A bench instrument has a thin base in front and a tall column behind it; this part joins them. Measured from the column's centre line, the base's tongue (80 wide, 15 thick) ends 111 mm in front. It has M8 threads at 29 mm either side, 123 and 174 mm in front, and 6 mm dowels on the middle line at 120 and 176 mm. The column is 80 x 40 mm, with M8 threads in its end at ±15 and ±12 mm and holes for two 5 mm dowels at opposite corners, (-34.5, -14.5) and (34.5, 14.5).

A cross bar with the rear feet, 30 wide and 15 thick, lies 79 mm behind, held by M5 screws from below at ±36 mm. Base and bar have level undersides, and the column may stand up to 45 mm above them. It carries about 150 N, and a 30 N push 880 mm above the column's end. Indoors; 60 a year.

The column must stay square to the base, so stiffness matters more than strength. I mill a solid beam from 6061 plate, 96 wide, 279 long and 40 thick. Sixty a year does not pay for a casting pattern.

Two laps, 15 mm high, are cut in the underside for the tongue and the cross bar, so all undersides come level. That leaves 25 mm over the tongue. Between the laps the beam keeps its full 40 mm, which is (40/25)³, about four times as stiff. The laps are cut with the part lying on the column's seat, so that they are parallel to it.

Four M8 screws go down into the base and four go up into the column, all with sunk heads. The 5 mm dowels are pressed into the top, and the 6 mm holes underneath are a slip fit, so the foot can be lifted off the base and returned to its place. The cross bar's M5 threads are 13 mm deep.

The part in CadQuery (millimetres):

```python
"""Column foot. The column's centre line is at x = 0, y = 246, the front is toward -y, and z = 0 is the underside."""

from math import radians, tan
import cadquery as cq

PITCH = {2: 0.4, 2.5: 0.45, 3: 0.5, 4: 0.7, 5: 0.8, 6: 1, 8: 1.25}
CLEARANCE = {2: 2.2, 2.5: 2.7, 3: 3.4, 4: 4.5, 5: 5.5, 6: 6.6, 8: 9}
CAP_HEAD = {2: (3.8, 1.5), 2.5: (4.5, 2), 3: (5.5, 2.5), 4: (7, 3), 5: (8.5, 4), 8: (13, 6)}  # ISO 4762: head, key
LEAD_IN = 0.3
PRESS = 0.02
DOWEL = 5
DOWEL_IN = 7
SLIP = 0.03


def grid(first, second):
    return [(a, b) for a in first for b in second]


def square(a, b):
    return grid((-a, a), (-b, b))


BASE_T = 15
TONGUE_BACK = 135
COLUMN_Y = 246
SHOE_W, SHOE_T, SHOE_Y = 96, 40, (61, 340)  # column foot: the solid beam between column and base
OUTRIGGER_W = 30
OUTRIGGER_BOLTS = grid((-36, 36), (0,))
OUTRIGGER_Y = SHOE_Y[1] - OUTRIGGER_W / 2
SHOE_BOLTS, SHOE_DOWELS, SHOE_SINK = grid((-29, 29), (72, 123)), grid((0,), (70, 126)), 8.5
COLUMN_BOLTS = square(15, 12)
COLUMN_DOWELS = [(-34.5, -14.5), (34.5, 14.5)]


def top(z, y=0):
    return cq.Workplane("XY", origin=(0, y, z))


def bottom(z, y=0):
    """A plane that faces down. Its y axis is the part's, its x axis is reversed."""
    return cq.Workplane(cq.Plane(origin=(0, y, z), xDir=(-1, 0, 0), normal=(0, 0, -1)))


def block(width, y, height):
    """A box on z = 0, centred on x = 0, between two y limits."""
    return cq.Workplane("XY", origin=(0, y[0], 0)).box(width, y[1] - y[0], height, centered=(True, False, False))


def turned(profile):
    """A cutter from its (radius, z) outline, with the mouth at z = 0."""
    return cq.Workplane("XZ").polyline(profile).close().revolve(360, (0, 0, 0), (0, 1, 0)).val()


def drill_end(d, start, depth):
    """The outline of a blind hole from start down to the drill's point."""
    return [(d / 2, -start), (d / 2, -depth), (0, -depth - d / 2 / tan(radians(59)))]


def dowel_hole(d, depth):
    """A bore with a chamfered mouth."""
    mouth = [(0, 0), (d / 2 + LEAD_IN, 0), (d / 2, -LEAD_IN), (d / 2, -depth)]
    return turned(mouth + drill_end(round(d - 0.2, 1), depth, depth + 1))


def tapped(m, depth):
    """A blind thread, drilled three pitches deeper."""
    thread = [(0, 0), (m / 2, 0), (m / 2, -depth)]
    return turned(thread + drill_end(round(m - PITCH[m] + 0.01, 1), depth, depth + 3 * PITCH[m]))


shoe_dowel = dowel_hole(6 + SLIP, 11)
column_dowel = dowel_hole(DOWEL - PRESS, DOWEL_IN)
outrigger_thread = tapped(5, 13)

result = (
    block(SHOE_W, SHOE_Y, SHOE_T)
    .edges("|Z")
    .fillet(6)
    .cut(block(SHOE_W, (SHOE_Y[0], TONGUE_BACK + 1), BASE_T))
    .cut(block(SHOE_W, (OUTRIGGER_Y - OUTRIGGER_W / 2 - 0.1, OUTRIGGER_Y + OUTRIGGER_W / 2 + 0.1), BASE_T))
    .copyWorkplane(top(SHOE_T))
    .pushPoints(SHOE_BOLTS)
    .cboreHole(CLEARANCE[8], CAP_HEAD[8][0] + 1, SHOE_SINK)
    .copyWorkplane(bottom(BASE_T))
    .pushPoints(SHOE_DOWELS)
    .cutEach(lambda place: shoe_dowel.moved(place), useLocalCoords=True)
    .copyWorkplane(bottom(0, COLUMN_Y))
    .pushPoints(COLUMN_BOLTS)
    .cboreHole(CLEARANCE[8], CAP_HEAD[8][0] + 1, SHOE_SINK)
    .copyWorkplane(top(SHOE_T, COLUMN_Y))
    .pushPoints(COLUMN_DOWELS)
    .cutEach(lambda place: column_dowel.moved(place), useLocalCoords=True)
    .copyWorkplane(bottom(BASE_T, OUTRIGGER_Y))
    .pushPoints(OUTRIGGER_BOLTS)
    .cutEach(lambda place: outrigger_thread.moved(place), useLocalCoords=True)
)
```
